This shaft carries and rolls the gripper of a foundry manipulator, and the grip piston works inside it. Distances run back from the gripper's mounting face.

- Gripper: twelve M20 on a 250 mm circle, unevenly spaced: 10, 56 and 76 degrees to each side of one diameter, at both its ends.
- Piston: 125 mm, 50 long, stroke 126. Gland nose: 107 long, eight M12 on 160.
- Taper roller bearings, 150 bore: at 41 to 89 and 299 to 347.
- Front oil seal: 190 shaft, just ahead of the bearings.
- Rotary oil feeds: at 115 and 273, 210 bar.
- Gear: hexagon bore 82 across flats, from 347 to 422; its hub sets the rear bearing. Behind it, an M80 × 2 nut.
- Rear seal: 60 shaft, about 450 back; M16 sensor magnet in the end.
- Loads: 2,000 kg at 635 mm ahead; torque 6 kNm.
- Lathe swing: under 300 mm.
- 12 a year.

The piston, the gland nose and the stroke add up to 283 mm, which is the depth of the 125 bore. Inside a 150 bearing seat that leaves a 12.5 mm wall. At 210 bar its hoop stress at the bore is 21 × (150² + 125²) / (150² − 125²) = 116 MPa. The casting bends it at the front bearing by 19.6 × 0.70 = 13.7 kNm, 80 MPa; the grip pressure on the bore's bottom pulls it there by 258 kN, 48 MPa more, which makes 128 MPa. 42CrMo4 covers both and can be hardened where seals and bearings run.

The flange is 296 mm across, to swing in the lathe, and 25 thick. A 190 collar behind it is the bearing's shoulder and the seal's track. Two 8 mm holes lead oil from the feeds into the bore, one at the bottom and one just behind the gland.

Behind the rear bearing the shaft steps down to a hexagon, the M80 thread and a 60 journal, so that bearing, gear and nut all go on from the back. The hexagon is milled; the bore's mouth is tapered for the seals.

In assembly the front seal slides over the collar's rear edge, and the feeds' seals and the piston's over the ends of the oil holes. Sharp edges would cut them, so the collar has a 2 mm radius there and the holes 1 mm at both ends, all polished. The bearing's shoulder stays flat out to 190 − 2 × 2 = 186 mm.

CAD program (build123d, mm):

```python
"""Spindle. Hollow: it is the grip cylinder's barrel. The gripper's mounting face lies on z = 517; the brief's distances run from there toward -Z."""

import math
from build123d import *

def polar(radius, angle):
    return Vector(radius * math.cos(math.radians(angle)), radius * math.sin(math.radians(angle)))


def turned_by(point, angle):
    return Vector(point).rotate(Axis.Z, angle)


def bolt_circle(count, d, first=0):
    return [polar(d / 2, first + 360 * k / count) for k in range(count)]


RUNNING = 0.08
PITCH = {3: 0.5, 4: 0.7, 5: 0.8, 6: 1.0, 8: 1.25, 10: 1.5, 12: 1.75, 16: 2.0, 20: 2.5, 24: 3.0}
TAP_DRILL = {3: 2.5, 4: 3.3, 5: 4.2, 6: 5.0, 8: 6.8, 10: 8.5, 12: 10.2, 14: 12.5, 16: 14.0, 18: 16.5, 20: 17.5, 22: 20.5, 24: 21.0, 33: 31.0, 42: 40.0, 64: 61.0}
PORT_PITCH = 1.5
RELIEF = (3, 0.5)
MAGNET_THREAD = 16
GROUND = 0.4  # what grinding it flat takes off a plate
LEAD_IN = (6, 9)
SMALL_BORE = 125
SMALL_PISTON = 50
SMALL_GLAND = (107, 15)
GLAND_SCREWS = bolt_circle(8, 160, 22.5)
CASE_BACK_T = 30 - GROUND
CASE_RING_T = 80 - GROUND
TAIL_SEAL = (60, 80, 8)
TAIL_JOURNAL = 14
ROLL_GEAR_Z = 95
HOUSING_Z = 170
LAND = (218, 428)
CASE_BACK = round(HOUSING_Z - CASE_RING_T - CASE_BACK_T, 1)
BEARING = (150, 225, 48, 36)  # taper roller bearing 32030: bore, outside, width, width of the cup
UNION_PORTS = (244, 402)
SPINDLE_NUT = (80, 2)
GEAR_FLATS = 82
SPINDLE_COLLAR = 190
COLLAR_ROUND, OIL_ROUND = 2, 1  # polished: seals slide over the collar's rear edge and the oil holes' ends in assembly
FLANGE_D, FLANGE_Z, FLANGE_T, GRIP_STROKE = 296, 492, 25, 126  # 300 would not swing in the lathe
FLANGE_FACE = FLANGE_Z + FLANGE_T
FLANGE_BOLTS = [polar(125, half + side * angle) for half in (0, 180) for side in (1, -1) for angle in (10, 56, 76)]  # a socket clears the gripper's sides and ribs
LOW, HIGH = (Align.CENTER, Align.CENTER, Align.MIN), (Align.CENTER, Align.CENTER, Align.MAX)


def closed(stations):
    """A face from (start, middle, end) arcs and lone points, with straight lines between them."""
    with BuildSketch() as sketch:
        with BuildLine():
            for here, after in zip(stations, [*stations[1:], stations[0]]):
                if len(here) == 3:
                    ThreePointArc(*here)
                if (after[0] - here[-1]).length > 1e-6:
                    Line(here[-1], after[0])
        make_face()
    return sketch.sketch if sketch.sketch.faces()[0].normal_at().Z > 0 else Sketch([-sketch.sketch.faces()[0]])


def outline(*points):
    """A polygon of (x, y) or (x, y, corner radius)."""
    spots, stations = [Vector(*tuple(p)[:2]) for p in points], []
    for k, (point, spot) in enumerate(zip(points, spots)):
        radius = tuple(point)[2] if len(tuple(point)) > 2 else 0
        back, on = (spots[k - 1] - spot).normalized(), (spots[(k + 1) % len(spots)] - spot).normalized()
        half = math.radians(back.get_angle(on)) / 2
        run, rise = radius / math.tan(half), radius / math.sin(half) - radius
        stations.append((spot + back * run, spot + (back + on).normalized() * rise, spot + on * run) if radius else (spot,))
    return closed(stations)


def half_section(*points):
    """(diameter, z) or (diameter, z, corner radius) points, upright, to revolve about Z."""
    return Plane.XZ * outline(*[(d / 2, z, *radius) for d, z, *radius in points])


def holes(d, *places):
    with Locations(*places):
        Hole(d / 2)


def blind(d, depth, *places):
    """Flat-bottomed holes that run down from each place."""
    with Locations(*places):
        Cylinder(d / 2, depth, align=HIGH, mode=Mode.SUBTRACT)


def tapped(size, depth, *places, drilled=None):
    blind(size, depth, *places)
    blind(TAP_DRILL[size], drilled or depth + 3 * PITCH.get(size, PORT_PITCH), *places)


def raised(z, spots):
    return [Pos(Vector(spot) + Vector(0, 0, z)) for spot in spots]


def facing(point, way, x=None):
    """A place whose +Z points out along the way."""
    return Plane(point, x_dir=x, z_dir=way).location


def block(size, at=(0, 0, 0), mode=Mode.ADD):
    with Locations(at):
        Box(*size, align=LOW, mode=mode)


def relief(d, z):
    """(diameter, z) of a ground round that ends in a relief under the shoulder at z."""
    width, depth = RELIEF
    return [(d, z - width), (round(d) - 2 * depth, z - width), (round(d) - 2 * depth, z)]


def threaded_end(thread, length):
    """(diameter, z) from the tip to the shoulder, with its relief."""
    d, pitch = thread
    return [(0, 0), (d - 2 * pitch, 0), (d, pitch), (d, length - 2.5 * pitch), (d - 2 * pitch, length - 2.5 * pitch), (d - 2 * pitch, length)]


GRIP_BOTTOM = FLANGE_FACE - SMALL_GLAND[0] - SMALL_PISTON - GRIP_STROKE
COLLAR_Z, GEAR_CORNERS, GEAR_SEAT = LAND[1] + BEARING[2], 94, (ROLL_GEAR_Z + 1, HOUSING_Z + 2)
SPINDLE_BOLTS = [turned_by(spot, 90) for spot in FLANGE_BOLTS]

journal, thread_start = TAIL_SEAL[0], CASE_BACK + TAIL_JOURNAL
nut_end = [(0, CASE_BACK), (journal - 2, CASE_BACK), (journal, CASE_BACK + 2), (journal, thread_start),
           *[(d, thread_start + z) for d, z in threaded_end(SPINDLE_NUT, GEAR_SEAT[0] - thread_start)[1:]]]
with BuildPart() as spindle:
    revolve(half_section(*nut_end, *[(GEAR_CORNERS, z) for z in GEAR_SEAT], (BEARING[0] - 3, GEAR_SEAT[1]), (BEARING[0], HOUSING_Z + 6),
                         *relief(BEARING[0], COLLAR_Z), (SPINDLE_COLLAR, COLLAR_Z, COLLAR_ROUND), (SPINDLE_COLLAR, FLANGE_Z), (FLANGE_D, FLANGE_Z), (FLANGE_D, FLANGE_FACE - 1), (FLANGE_D - 2, FLANGE_FACE),
                         (SMALL_BORE + LEAD_IN[0], FLANGE_FACE), (SMALL_BORE, FLANGE_FACE - LEAD_IN[1]), (SMALL_BORE, GRIP_BOTTOM), (0, GRIP_BOTTOM)), Axis.Z)
    with Locations(*[Rot(0, 0, 30 + 60 * k) for k in range(6)]):
        block((20, GEAR_CORNERS, GEAR_SEAT[1] - GEAR_SEAT[0]), ((GEAR_FLATS - RUNNING) / 2 + 10, 0, GEAR_SEAT[0]), Mode.SUBTRACT)
    tapped(MAGNET_THREAD, 18, facing((0, 0, CASE_BACK), (0, 0, -1)))
    blind(8, 21, *[facing((0, BEARING[0] / 2 + 1, z), (0, 1, 0)) for z in UNION_PORTS])  # from 1 outside the shaft, for a clean edge to round
    fillet(spindle.edges().filter_by(GeomType.BSPLINE), OIL_ROUND)  # the oil holes' ends are the only such curves
    holes(20, *SPINDLE_BOLTS)
    tapped(12, 22, *raised(FLANGE_FACE, GLAND_SCREWS))

result = spindle.part
```
